This link hangs from a robot's hand-posed shoulder and carries the rest of the arm. Datum: the shoulder's sideways axis, along y (back); z up.

- **Above:** the shoulder's lug, 20 mm radius, has its face at y 1. A 2 mm friction washer lies between, clamped by a bolt with a 10 mm shank. The shoulder's 5 mm dowel, 12 mm from the axis toward the body, must stop the arm at 0° and 90°. The joint slips at 29 N m.
- **Below:** a disc 58 across seats at z −123, with M5 screws at y ±22. From its middle a thrust bearing (24 across, 5.75 high) and a bolt head (16 across, 7 high) stand up into your part. A 5 mm hexagon key must reach that head after assembly.
- **Round it:** a printed sleeve seats at y 43 on M3 screws at x ±6, z −84 and −108.

One a year, handled indoors.

Three neighbours in three planes call for one solid piece, milled from 6061-T6.

The top is a lug 9 mm thick with its face at y −1. In that face an arc slot, 5.4 mm wide and 4.5 deep, guides the dowel and ends the travel. Below the lug the part narrows to a bar 20 × 20 mm. Between its stops the joint slips at 29 N m, so posing it puts no more than about 22 MPa in the bar. Against a stop it can't slip: 100 N by hand at the arm's end, 510 mm from the axis, makes 51 N m and 38 MPa. The same push forward or back bends the lug flatwise at its root, 9 mm thick and about 32 mm wide: up to 118 MPa, where 6061-T6 yields at about 275.

Toward the bottom it widens from y −29 to y 34 for the disc's screws. A notch 26 mm wide and 15 high takes the bearing and bolt head, with about 2 mm over them. From there a slot 9 mm wide runs up to 46 mm above the end face, right through from side to side, so the key can go in from the side. The sleeve's walls close that way: with the upper arm's covers off, undo its four screws and slide it down the arm first.

A pad reaches back to y 43 and meets the sleeve's seats.

The model, in CadQuery:

```python
"""Left arm head."""

import math
import cadquery as cq

ARM_BREAK = 133
PITCH = {3: 0.5, 5: 0.8}
LEAD_IN = 0.5
CLAMP_R, CLAMP_T, BOLT = 20, 9, 10
HEAD_H, RACE = 7, 24
STOP, DOWEL = 12, 5
STOP_SPAN = (0, 90)
THIN_RACE = 1
NEEDLES = 2
THICK_RACE = 2.75
THRUST_H = THIN_RACE + NEEDLES + THICK_RACE
FRICTION_T = 2
STOP_DEPTH = 4.5
LINK_T = 20
KEY_WAY = 9
LAP = FRICTION_T / 2
DISC_M, DISC_SCREWS = 5, 22
SEAM_PITCH = 12
RAIL_END = 6
RAIL_Y, RAIL_PAIRS = 43, (84, 108)


def polar(r, angle):
    return r * math.cos(math.radians(angle)), r * math.sin(math.radians(angle))


def tap(body, plane, spots, m, depth):
    """Blind threaded holes from spots along the workplane's normal."""
    pitch = PITCH[m]
    thread = plane.pushPoints(spots).circle(m / 2).extrude(depth)
    core = plane.pushPoints(spots).circle((m - pitch) / 2).extrude(depth + 2.5 * pitch)
    return body.cut(thread).cut(core)


h, end = LINK_T / 2, LAP + CLAMP_T - ARM_BREAK
rail_top, rail_bottom = RAIL_END - RAIL_PAIRS[0], -RAIL_PAIRS[1] - RAIL_END

# side outline
body = (
    cq.Workplane("YZ")
    .polyline([
        (-LAP, 30), (-h, 30), (-h, -70), (-29, -100), (-29, end), (34, end),
        (RAIL_Y, rail_bottom), (RAIL_Y, rail_top), (h, -56), (h, -CLAMP_R - 3), (-LAP, -CLAMP_R - 3),
    ])
    .close()
    .extrude(CLAMP_R + 1, both=True)
)
for y, z, r in (
    (-h, -70, 20),
    (-29, -100, 10),
    (RAIL_Y, rail_bottom, 5),
    (RAIL_Y, rail_top, 5),
    (h, -56, 10),
    (-LAP, -CLAMP_R - 3, 4.5),
):
    body = body.edges(cq.selectors.NearestToPointSelector((0, y, z))).fillet(r)

# front outline: the clamp's round head, tapering to the link
neck_z = -46
tx, tz = polar(CLAMP_R, math.degrees(math.atan2(neck_z, h) + math.acos(CLAMP_R / math.hypot(h, neck_z))))
front = (
    cq.Workplane("XZ")
    .moveTo(h, end)
    .lineTo(h, neck_z)
    .lineTo(tx, tz)
    .threePointArc((0, CLAMP_R), (-tx, tz))
    .lineTo(-h, neck_z)
    .lineTo(-h, end)
    .close()
    .extrude(100, both=True)
)
for x in (-h, h):
    front = front.edges(cq.selectors.NearestToPointSelector((x, 0, neck_z))).fillet(10)
body = body.intersect(front)

# room for the thrust bearing and the clamp bolt's head
notch = (
    cq.Workplane("XY", origin=(0, 0, end))
    .box(100, RACE + 2, THRUST_H + HEAD_H + 2.25, centered=(True, True, False))
    .edges("|X and >Z")
    .fillet(4.5)
)
# a key reaches the bolt's head from the side
key_slot = (
    cq.Workplane("XY", origin=(0, 0, end))
    .box(100, KEY_WAY, 46, centered=(True, True, False))
    .edges("|X and >Z")
    .fillet(4.4)
)
body = body.cut(notch).cut(key_slot)

# the arc in which the mate's dowel runs; its ends are the joint's stops
play = math.degrees(0.2 / STOP)
r = DOWEL / 2 + 0.2
a, b = STOP_SPAN[0] + play, STOP_SPAN[1] - play
(ax, ay), (bx, by) = polar(STOP, a), polar(STOP, b)
(adx, ady), (bdx, bdy) = polar(r, a - 90), polar(r, b + 90)
stop_slot = (
    cq.Workplane(cq.Plane(origin=(0, -LAP, 0), xDir=(-1, 0, 0), normal=(0, 1, 0)))
    .moveTo(*polar(STOP - r, a))
    .threePointArc((ax + adx, ay + ady), polar(STOP + r, a))
    .threePointArc(polar(STOP + r, (a + b) / 2), polar(STOP + r, b))
    .threePointArc((bx + bdx, by + bdy), polar(STOP - r, b))
    .threePointArc(polar(STOP - r, (a + b) / 2), polar(STOP - r, a))
    .close()
    .extrude(-STOP_DEPTH)
)
body = body.cut(stop_slot)

# the clamp bolt's bore, with a lead-in
bore = (
    cq.Workplane("XY")
    .polyline([
        (0, -LAP),
        (BOLT / 2 + LEAD_IN, -LAP),
        (BOLT / 2, -LAP - LEAD_IN),
        (BOLT / 2, -LAP - CLAMP_T),
        (0, -LAP - CLAMP_T),
    ])
    .close()
    .revolve(360, (0, 0, 0), (0, 1, 0))
)
body = body.cut(bore)

# screws of the twist disc
body = tap(
    body,
    cq.Workplane("XY", origin=(0, 0, end)),
    [(0, -DISC_SCREWS), (0, DISC_SCREWS)],
    DISC_M,
    2 * DISC_M + 4,
)

# seam screws on the link's edge
body = tap(
    body,
    cq.Workplane("XZ", origin=(0, RAIL_Y, 0)),
    [(s * SEAM_PITCH / 2, -z) for z in RAIL_PAIRS for s in (-1, 1)],
    3,
    7,
)

result = body
```
